Design the body that screws into a chromatograph port, seals round a capillary and holds it against 350 bar, which pushes the tube out with 69.5 N. Measured from the port face, a right-hand 10-32 UNF thread runs 5 to 8 mm deep. A 40 degree included seat follows at once, 4.0 mm wide at its mouth and ending in a 1.65 mm pilot hole. The tube, 1.59 mm in diameter, lies on the port's axis, passes right through the body and bottoms in the pilot, whose depth varies. Gloved fingers apply 0.35 N m, then an 8 mm or 5/16 inch open spanner up to 0.45 N m, always cold. Neighbouring fittings leave a 14 mm circle. It meets water, alcohols and acetonitrile at 4 to 100 °C, and is reused. We need 5,000 a year, in red throughout.

The tip has to close on the tube, so I want a tough polymer that can yield there without the neck twisting off. At 0.45 N m the 3.9 mm thread root sees 40 MPa in torsion. PEEK stands about 55 MPa cold and bears the liquids.

The cone tapers at 17 degrees, more slender than the seat, and so lands on its 0.23 mm lip and squeezes it inward. The bore is 1.645 mm over the last 2 mm, which lets the tube slide until then. An 8 mm shank and a 5 mm cone keep the head off the face of an 8 mm deep port.

The head is 12 mm across for finger torque, with vee ribs for gloves and flats 7.8 mm apart for either spanner. 

I mould it: ribs and flats have 0.5 degree of draft, and the bore narrows from 1.75 mm so that its pin can draw. Grip at 100 °C needs a pressure test.

The model, in build123d:

```python
"""Fitting, with z = 0 at the head's rear face and +Z toward the tip.

The brief measures from the port face. When the tip lands on the seat, that face
lies at z = 14.4 in a port threaded 5 mm deep and at z = 11.4 in one 8 mm deep.
"""

from math import ceil, radians, tan
from build123d import *

HEAD_D = 12
HEAD_L = 9
REAR_CHAMFER = 0.35
FRONT_CHAMFER = 0.15
FLATS = 7.8  # takes a 5/16 inch or 8 mm spanner
RIBS = 40  # to the full circle
GROOVE_W = 0.75
GROOVE_DEPTH = 0.3
DRAFT = 0.5  # ribs and flats narrow toward the rear face
SHANK_L = 8
THREAD_D = 4.76  # class 2A: 4.65 to 4.80
PITCH_D = 4.27  # class 2A: 4.21 to 4.29
ROOT_D = 3.9
PITCH = 25.4 / 32
THREAD_ANGLE = 60
NECK_R = 0.5  # the thread runs up to the head and fades into this fillet
CONE_D = 3.6
TIP_D = 2.1
CONE_L = 5
COUNTERSINK_D = 3.4
COUNTERSINK_L = 0.7
INLET_D = 1.75
BORE_MIN, BORE_MAX = 1.61, 1.68  # limits at the tip
LAND_L = 2  # the parallel length that grips the tube
BORE_D = (BORE_MIN + BORE_MAX) / 2
CONE_Z = HEAD_L + SHANK_L
LENGTH = CONE_Z + CONE_L
TURNS = ceil(SHANK_L / PITCH)
THREAD_DEPTH = (THREAD_D - ROOT_D) / 2
LEAD_IN = (THREAD_D - CONE_D) / 2
REAR_D = HEAD_D - 2 * HEAD_L * tan(radians(DRAFT))


def thread_groove():
    """One turn of the thread's vee groove, open just past the crests."""
    depth = 1.05 * THREAD_DEPTH
    mouth = PITCH / 2 + (ROOT_D + 2 * depth - PITCH_D) * tan(radians(THREAD_ANGLE / 2))
    path = Helix(PITCH, PITCH, ROOT_D / 2)
    with BuildPart() as groove:
        with BuildSketch(Plane.XZ), Locations((ROOT_D / 2, 0)):
            Trapezoid(mouth, depth, 90 - THREAD_ANGLE / 2, rotation=90, align=(Align.CENTER, Align.MAX))
        sweep(path=path, is_frenet=True)
    return groove.part


groove = thread_groove()
shoulder = Plane.XY.offset(HEAD_L)
with BuildPart() as fitting:
    # Shank and ferrule
    with BuildSketch(Plane.XZ):
        Polygon((0, HEAD_L), (THREAD_D / 2, HEAD_L), (THREAD_D / 2, CONE_Z - LEAD_IN),
                (CONE_D / 2, CONE_Z), (TIP_D / 2, LENGTH), (0, LENGTH), align=None)
    revolve(axis=Axis.Z)
    # Thread
    with Locations([(0, 0, HEAD_L - PITCH / 2 + turn * PITCH) for turn in range(TURNS)]):
        add(groove, mode=Mode.SUBTRACT)
    # Head with its grip ribs and spanner flats
    with BuildSketch(shoulder):
        Circle(HEAD_D / 2)
        with PolarLocations(HEAD_D / 2, RIBS, start_angle=180 / RIBS):
            Polygon((-GROOVE_DEPTH, 0), (0, -GROOVE_W / 2), (0, GROOVE_W / 2), align=None, mode=Mode.SUBTRACT)
        Rectangle(2 * HEAD_D, FLATS, mode=Mode.INTERSECT)
    extrude(amount=-HEAD_L)
    draft(fitting.faces().filter_by_position(Axis.Z, HEAD_L / 4, 3 * HEAD_L / 4), shoulder, -DRAFT)
    # Chamfers on both ends of the ribs
    with BuildSketch(Plane.XZ):
        with Locations((REAR_D / 2, 0)):
            Polygon((-REAR_CHAMFER, 0), (REAR_CHAMFER, 0), (REAR_CHAMFER, 2 * REAR_CHAMFER), align=None)
        with Locations((HEAD_D / 2, HEAD_L)):
            Polygon((-FRONT_CHAMFER, 0), (FRONT_CHAMFER, -2 * FRONT_CHAMFER), (FRONT_CHAMFER, 0), align=None)
    revolve(axis=Axis.Z, mode=Mode.SUBTRACT)
    # Neck fillet
    with BuildSketch(Plane.XZ), Locations((ROOT_D / 2 + NECK_R, HEAD_L + NECK_R)):
        Rectangle(2 * NECK_R, NECK_R, align=Align.MAX)
        Circle(NECK_R, mode=Mode.SUBTRACT)
    revolve(axis=Axis.Z)
    # Countersink and bore
    with BuildSketch(Plane.XZ):
        Polygon((0, 0), (COUNTERSINK_D / 2, 0), (INLET_D / 2, COUNTERSINK_L),
                (BORE_D / 2, LENGTH - LAND_L), (BORE_D / 2, LENGTH), (0, LENGTH), align=None)
    revolve(axis=Axis.Z, mode=Mode.SUBTRACT)

result = fitting.part
```
